- Rear lid of a robot's elbow housing, taken off to reach a motor and plugs.
- Datum: the elbow axis, which runs level across the arm. Distances are to the rear, up, and to either side of the middle.
- The housing's rear face lies 38 mm behind the axis, with a gasket that closes to 1.3 mm.
- Its rim is 82 mm wide, from 53 mm below the axis to 54 mm above. Corner radii are 12 mm below and 29 mm above.
- M3 threads lie 36.4 mm either side of the middle, 26 mm above the axis and 36 mm below it.
- The motor's end stands 47 mm behind the axis, and leads loop out to 49 mm.
- The elbow turns past the root of the upper arm's fork, 69.6 mm from the axis. The cap must clear it.
- Splashes and knocks. 500 a year.

The leads need 49 mm of depth, while the fork's root allows a 69.6 mm radius. A straight-sided box 53 mm deep would have its top edge at √(53² + 54²) = 76 mm and would hit the arm. So the sides slope in, from the 82 × 107 mm rim to a 66 × 80 mm face. The highest point of the slope is then about 68 mm from the axis.

I mould it in PC-ABS with a 2.5 mm wall, and paint it. The outer face is at 53 mm, which leaves 1.5 mm over the leads. The crease inside, round the face, has a 4 mm radius, so a knock doesn't start a crack there.

Four lugs, 4 mm thick, lie in notches that open to the side and take the screw heads inside the outline. Their holes take pressed-in metal sleeves, which stop the screws from crushing the plastic.

The part in build123d (millimetres):

```python
"""Elbow cap."""

import math
from collections import namedtuple
from build123d import *

DRAFT = math.tan(math.radians(1))
COVER_WALL = 2.5  # mouldings
SPONGE_GAP = 1.3
LIMITER = {3: (4.6, 6.2, 0.5), 4: (5.6, 7.6, 0.7)}  # the sleeves that carry the cover screws' force: shank, flange and its thickness
PRESS = 0.02
HEAD = {3: 5.5, 4: 7, 5: 8.5, 6: 10}


def station(x):
    return Plane.YZ.offset(x)


def tangents(rounds, inset=0.0):
    circles = [(Vector(u, v), r - inset) for u, v, r in rounds]
    runs = []
    for (a, ra), (b, rb) in zip(circles, circles[1:] + circles[:1]):
        way = math.atan2((b - a).Y, (b - a).X) + math.asin((ra - rb) / (b - a).length)
        out = Vector(math.sin(way), -math.cos(way))
        runs.append((a + out * ra, b + out * rb))
    return runs


def outline(rounds, inset=0.0):
    if len(rounds) == 1:
        u, v, r = rounds[0]
        return Face(Wire.make_circle(r - inset, Plane((u, v, 0))))
    runs, edges = tangents(rounds, inset), []
    for (a, b), (c, _) in zip(runs, runs[1:] + runs[:1]):
        edges += [Edge.make_line(a, b), Edge.make_tangent_arc(b, b - a, c)]
    return Face(Wire(edges))


def oblong(u0, v0, u1, v1, r, top=None):
    top = top or r
    return [(u1 - top, v1 - top, top), (u0 + top, v1 - top, top), (u0 + r, v0 + r, r), (u1 - r, v0 + r, r)]


def between(a, b, share):
    return [tuple(p + (q - p) * share for p, q in zip(m, n)) for m, n in zip(a, b)]


def rim_screws(rounds, edge, near):
    """Screw places edge inside an outline, nearest the points given, each as the slot that opens from it to the outside."""
    inner, outer = outline(rounds, edge).outer_wire(), outline(rounds, -2).outer_wire()
    spots = [inner.closest_points(Vertex(u, v, 0))[0] for u, v in near]
    return [(spot, outer.closest_points(Vertex(spot))[0]) for spot in spots]


def slot(screw, r):
    return [(p.X, p.Y, r) for p in screw]


def skinned(sections, ruled=False):
    return Solid.make_loft([s.outer_wire() for s in sections], ruled)


def drafted(plane, rounds, start, end, inset=0.0, slope=DRAFT):
    """A prism that has its outline at end and widens toward start."""
    return skinned([plane(start) * outline(rounds, inset - abs(end - start) * slope), plane(end) * outline(rounds, inset)], True)


def block(x0, y0, z0, x1, y1, z1):
    return Solid.make_box(x1 - x0, y1 - y0, z1 - z0, Plane((x0, y0, z0)))


SMALL_SCREW_EDGE = 4.6
ELBOW_BACK = 38
ELBOW_CAP = oblong(-41, -53, 41, 54, 12, 29)
ELBOW_CAP_TABLE = oblong(-33, -40, 33, 40, 9, 22)
CAP_SCREWS = rim_screws(ELBOW_CAP, SMALL_SCREW_EDGE, [(-37, 26), (37, 26), (-37, -36), (37, -36)])
Cover = namedtuple("Cover", "plane rim table joint crown screws gate screw bevel ramp facet corner", defaults=((), None, 0))  # gate: the screw whose lug takes it
LUG = 4
SLOPE = ((0.35, 0.03), (0.7, 0.4))
BACK_CAP = Cover(station, ELBOW_CAP, ELBOW_CAP_TABLE, ELBOW_BACK + SPONGE_GAP, 53, CAP_SCREWS, CAP_SCREWS[2], 3, SLOPE,
                 corner=4)  # the radius inside its crease
INSERT_D, INSERT_LENGTH, INSERT_SINK = 5, 6, 0.8
PORT, PORT_D, PORT_BORE, PORT_DEPTH, PORT_HOLES = (-247, 0), 16, 10, 5, [(-247, -20), (-247, 20)]


def crowned(cover, wall=0.0):
    height, curve = cover.crown - wall - cover.joint, Edge.make_bezier((0, 0), *cover.bevel, (1, 1))

    def section(rise, way):
        rounds, ramped = between(cover.rim, cover.table, way), between(cover.rim, cover.table, 0.3 * rise + 0.7 * rise ** 2)
        rounds = [(ramped[k][0] if k in cover.ramp else u, v, r) for k, (u, v, r) in enumerate(rounds)]
        return cover.plane(cover.joint + height * rise) * outline(rounds, wall * (1 - 0.6 * way))
    shell = skinned([section(*tuple(curve.position_at(k / 12))[:2]) for k in range(13)])
    if wall and cover.corner:
        shell = shell.fillet(cover.corner, shell.faces().sort_by_distance(cover.plane(10 * cover.crown).origin)[0].edges())
    return shell - cover.facet * block(-20, -wall, -150, 80, 20, 150) if cover.facet else shell


def cover_halves(cover, inserts=(), port=False):
    """A cover's outer body, with its notches and recesses, and the room inside it, with its bosses and screw holes."""
    notch, top = HEAD[cover.screw] / 2 + 0.5, cover.crown
    dents = [drafted(cover.plane, slot(screw, notch), top + 1, cover.joint + LUG) for screw in cover.screws]
    bosses = [drafted(cover.plane, slot(screw, notch + 1.7), top, cover.joint - 1) for screw in cover.screws]
    for u, v in inserts:
        dents += [drafted(cover.plane, [(u, v, 5)], top + 1, top - INSERT_SINK, slope=0.3), drafted(cover.plane, [(u, v, INSERT_D / 2)], top,
                                                                                                    top - INSERT_SINK - INSERT_LENGTH - 0.5, slope=0)]
        bosses.append(drafted(cover.plane, [(u, v, 4.8)], top, top - INSERT_SINK - INSERT_LENGTH - 2.5))
    if port:
        dents += [drafted(cover.plane, [(*PORT, PORT_D / 2)], top + 1, top - PORT_DEPTH), drafted(cover.plane, [(*PORT, PORT_BORE / 2)], top,
                                                                                                  top - PORT_DEPTH - 2)]
        bosses.append(drafted(cover.plane, [(*PORT, PORT_D / 2 + 2)], top, top - PORT_DEPTH - 2))
        dents += [drafted(cover.plane, [(u, v, 1.5)], top + 1, top - 3) for u, v in PORT_HOLES]
        bosses += [drafted(cover.plane, [(u, v, 3.3)], top, top - 4.8) for u, v in PORT_HOLES]
    holes = [drafted(cover.plane, [(spot.X, spot.Y, LIMITER[cover.screw][0] / 2)], cover.joint, cover.joint + LUG, 2 * PRESS, 0.6 * DRAFT)
             for spot, _ in cover.screws]
    return crowned(cover).cut(*dents), crowned(cover, COVER_WALL).cut(*bosses), holes


cover = BACK_CAP
inserts = ()
port = False
mirrored = False

outer, room, holes = cover_halves(cover, inserts, port)
with BuildPart() as p:
    add(outer)
    add([room, *holes], mode=Mode.SUBTRACT)
    if mirrored:
        mirror(about=Plane.XZ, mode=Mode.REPLACE)

result = p.part
```
